A robot's leg drives each have a cable plug at the rear that could shake or be pulled out. Make a part that holds it in and passes a pull of up to 50 N to the drive's metal, not to the soldered socket.

Heights are from the drive's rear metal face, distances from its axis. Two M2.5 threads are 43.4 mm out, 10.8 either side of the plug's middle line. A circuit board 1.6 thick reaches out to 39. The plug's neck, 15 wide, runs from 39.5 to 49, at heights of 1.8 to 6.6. Its body, 18 wide and 10 high, runs on to 56.5 with its middle at a height of 4.1. Two 7 mm cables leave its end side by side, 9 apart. The drive's cover, whose wall is 42 out, has a notch there, 29.5 wide and 7 high, which should be closed against dust. It must fit with the cables already on their plugs. 400 a year.

The cables are already on the plug, so the part can't be threaded over them. It is a strap that hooks on from behind: the plug's free nose is put in from below, tilted by about 40 degrees, over a sill at the strap's front, and the strap's end is then swung down behind the plug's body. That is done before the plug goes in, and both are then pushed in together, because the foot reaches 2 mm in under the cover's wall. An end wall 2 mm thick stands behind the plug's body, with two slots of 7.25 mm that are open toward the drive and drop over the cables. A pull then presses the plug against this wall and goes through two M2.5 screws into metal.

The foot stands on the drive's face outside the board, from 40 mm outward. It is 29 wide and 6.75 high, so beside the plug's neck it fills the cover's notch with a gap of 0.25 mm. Its middle is open, 15.5 wide, for the neck. With nothing under the neck, a gap 1.8 mm high would let dust in through the notch. So a sill 2 mm wide and 1.55 high joins the foot's two halves there, below the cover's wall, and leaves 0.25 mm under the neck. Above the neck 0.4 mm stays open, which is too low for a nylon wall. The plug's designer is asked to mould the neck 0.15 mm higher, which brings this gap to 0.25 mm too. The screw heads are sunk beside the plug's neck, on 5.6 mm of nylon.

Beside and above the plug's body there is 0.25 mm of play, enough for printing scatter and too little for the plug to work loose. Ahead of the body there is 2.75 mm, because it needs 2.1 mm there while it is tilted in. Walls round it are 1.5 mm. The shape would come straight out of a two-part mould without slides. But if the mould costs about 4000 euros and saves about 2 euros a piece, 400 a year take five years to pay for it, so it is printed in PA12, many to a batch.

CAD program (CadQuery, mm):

```python
"""Plug keeper. Heights (z) are over the circuit board, whose outer face lies 1.6 above the drive's rear metal face; x is the distance from the drive's axis."""

import math
import cadquery as cq

CAP_HEAD = {2: 3.8, 2.5: 4.5, 3: 5.5, 4: 7, 5: 8.5, 6: 10}  # ISO 4762
LD_COVER_PCD = 89.4
LD_BOARD_D = 78
BOARD_T = 1.6
SOCKET = (14.5, 15, 5)
LEG_PLUG_BODY, LEG_PLUG_NECK = (17, 18, 10), 9.5  # the legs' plugs are moulded larger, for their cable
LEG_CABLE = 7
KEEPER_HALF, KEEPER_WALL, KEEPER_PLAY, LD_NOTCH = 14.5, 1.5, 0.25, 7  # the strap that holds a leg's plug in
LD_KEEPER_SEAT, KEEPER_FOOT = 4, LD_NOTCH - BOARD_T - KEEPER_PLAY  # over the board
KEEPER_SILL, KEEPER_TILT = (2, 0.2 - KEEPER_PLAY), 2.5  # the sill's width, and its top under the plug's neck; room to tilt the plug in over it
LD_MOUTH = 39.5


def both_sides(half):
    """An outline from its half on one side of the first axis."""
    return [*half, *((x, -y) for x, y in reversed(half))]


def block(x0, x1, width, z0, z1):
    """A box between two distances and two heights, centred across the first axis."""
    return cq.Workplane("XY", origin=(x0, 0, z0)).box(x1 - x0, width, z1 - z0, centered=(False, True, False))


def holes(points, d, start, end):
    return cq.Workplane("XY", origin=(0, 0, start)).pushPoints(points).circle(d / 2).extrude(end - start)


CENTRE = [(0, 0)]
screw_angle = math.radians(14)
LD_KEEPER_SCREWS = both_sides([(LD_COVER_PCD / 2 * math.cos(screw_angle), LD_COVER_PCD / 2 * math.sin(screw_angle))])
mouth = LD_MOUTH
points = LD_KEEPER_SCREWS
thread = 2.5
foot = -BOARD_T
head = LD_KEEPER_SEAT
clear = LD_BOARD_D + 2

(long, wide, high), middle = LEG_PLUG_BODY, SOCKET[2] / 2
start, end, half, top = mouth + LEG_PLUG_NECK - KEEPER_PLAY, mouth + long, wide / 2 + KEEPER_PLAY, middle + high / 2 + KEEPER_PLAY

flange = (
    cq.Workplane("XY", origin=(0, 0, foot))
    .polyline(both_sides([(mouth - 3, KEEPER_HALF), (start, KEEPER_HALF), (end, half + KEEPER_WALL)]))
    .close()
    .extrude(KEEPER_FOOT - foot)
    .edges("|Z")
    .filter(lambda e: abs(e.Center().x - start) < 0.01)
    .fillet(4)
)
hood = block(start, end + 2, 2 * (half + KEEPER_WALL), middle - high / 2, top + KEEPER_WALL).edges("|X").fillet(1)
plug = block(0, end, SOCKET[1] + 2 * KEEPER_PLAY, -high, top).union(block(start - KEEPER_TILT, end, 2 * half, -high, top))
sill = block(mouth - 3, clear / 2 + KEEPER_SILL[0], 2 * half, foot, KEEPER_SILL[1])  # shuts the cover's notch under the plug's neck
cable_width = LEG_CABLE + KEEPER_PLAY
cables = (
    cq.Workplane("YZ", origin=(end, 0, 0))
    .pushPoints([(-wide / 4, (middle - high) / 2), (wide / 4, (middle - high) / 2)])
    .slot2D(middle + high + cable_width, cable_width, 90)
    .extrude(2)
)

keeper = (
    flange.union(hood)
    .cut(plug)
    .union(sill)
    .cut(cables)
    .cut(holes(CENTRE, clear, -high, top))
    .cut(holes(points, thread + 0.4, foot, top))
    .cut(holes(points, CAP_HEAD[thread] + 0.5, head, top))
)

result = keeper
```
